On a spraying drone, each arm tube leaves the electrics' bay through a notch in a removable plastic cover. This part closes the gap round the tube.

1. Tube: 32 mm outside. Its axis is the datum.
2. Notch: a round top of 19 mm radius about the axis, then straight sides 38 mm apart, down to the cover's rim 15 mm below the axis. There the corners open out with an 8 mm radius.
3. The cover is 1.5 mm thick and crosses some tubes at a slant, so the notch's edge wanders over 23 mm of the tube's length.
4. Under the tube lies a soft sealing strip, its top 13 mm below the axis before anything presses on it.
5. Keep out rain and spray to IP43. The cover is lifted off by hand at many services, and the part must stay on the tube.
6. 1,200 a year.

The gap is only 3 mm and the cover is pressed on by hand, so the seal must be soft: closed-cell EPDM sponge, which takes up hardly any water. The section is an arch, which a flat strip would not follow into the corners, so it is moulded.

- The outside is 20.5 mm from the axis at the wide end, 1.5 mm more than the notch. The wall is about 4.7 mm thick and is squeezed by roughly a third.
- The bore is 31.5 mm, so it hugs the tube, where it is bonded.
- A foot on each side spreads to 24.5 mm and fills most of the notch's rounded corner. It reaches 16 mm below the axis, 3 mm into the strip.
- Between the feet a 20 mm opening lets the tube itself press on the strip.
- A length of 25 mm covers the 23 mm over which the edge wanders.
- Half a degree of draft lets it leave a mould that parts at the wide end.

The model, in build123d:

```python
"""Arm cuff."""

import math
from functools import cache
from build123d import *

NOTCH_W = 38
CUFF_L = 25
CUFF_SQUEEZE = 1.5
CUFF_DRAFT = 0.5
ARM_D = 32
CUT = Mode.SUBTRACT


def outline(corners, plane=Plane.XY):
    """A sketch from corners (x, y) or (x, y, radius)."""
    spots, runs = [Vector(c[0], c[1]) for c in corners], []
    for k, (corner, spot) in enumerate(zip(corners, spots)):
        back, on = (spots[k - 1] - spot).normalized(), (spots[(k + 1) % len(spots)] - spot).normalized()
        r, half = corner[2] if len(corner) > 2 else 0, math.radians(back.get_angle(on)) / 2
        runs.append([spot + back * (r / math.tan(half)), spot + (back + on).normalized() * (r / math.sin(half) - r), spot + on * (r / math.tan(half))] if r else [spot])
    edges = []
    for run, after in zip(runs, runs[1:] + runs[:1]):
        edges += [Edge.make_three_point_arc(*run)] if len(run) > 1 else []
        edges += [Edge.make_line(run[-1], after[0])] if (after[0] - run[-1]).length > 1e-5 else []
    return plane * Face(Wire(edges))


def both_sides(half):
    return half + [(-x, *rest) for x, *rest in half[::-1]]


CUFF_HALF, CUFF_GAP = NOTCH_W / 2 + CUFF_SQUEEZE, 10
CUFF_FOOT = CUFF_HALF + 4


def cuff_section(shrink, z):
    """An arch that stands astride a tube, with a foot under each corner of the notch."""
    half, low, r = CUFF_HALF - shrink, shrink - ARM_D / 2, ARM_D / 2 - 0.25 + shrink
    with BuildSketch() as section:
        add(outline(both_sides([(CUFF_FOOT - shrink, low), (CUFF_FOOT - shrink, low + 3 - 2 * shrink), (half, low + 5, 6), (half, half, half)])))
        Circle(r, mode=CUT)
        with Locations((0, -r)):
            Rectangle(2 * (CUFF_GAP + shrink), 2 * r, mode=CUT)
    return Pos(0, 0, z) * section.face().outer_wire()


@cache
def make_arm_cuff():
    ends = [cuff_section(0, 0), cuff_section(CUFF_L * math.tan(math.radians(CUFF_DRAFT)), CUFF_L)]
    with BuildPart() as cuff:
        add(Solid.make_loft(ends, True))
    return cuff.part


result = make_arm_cuff()
```
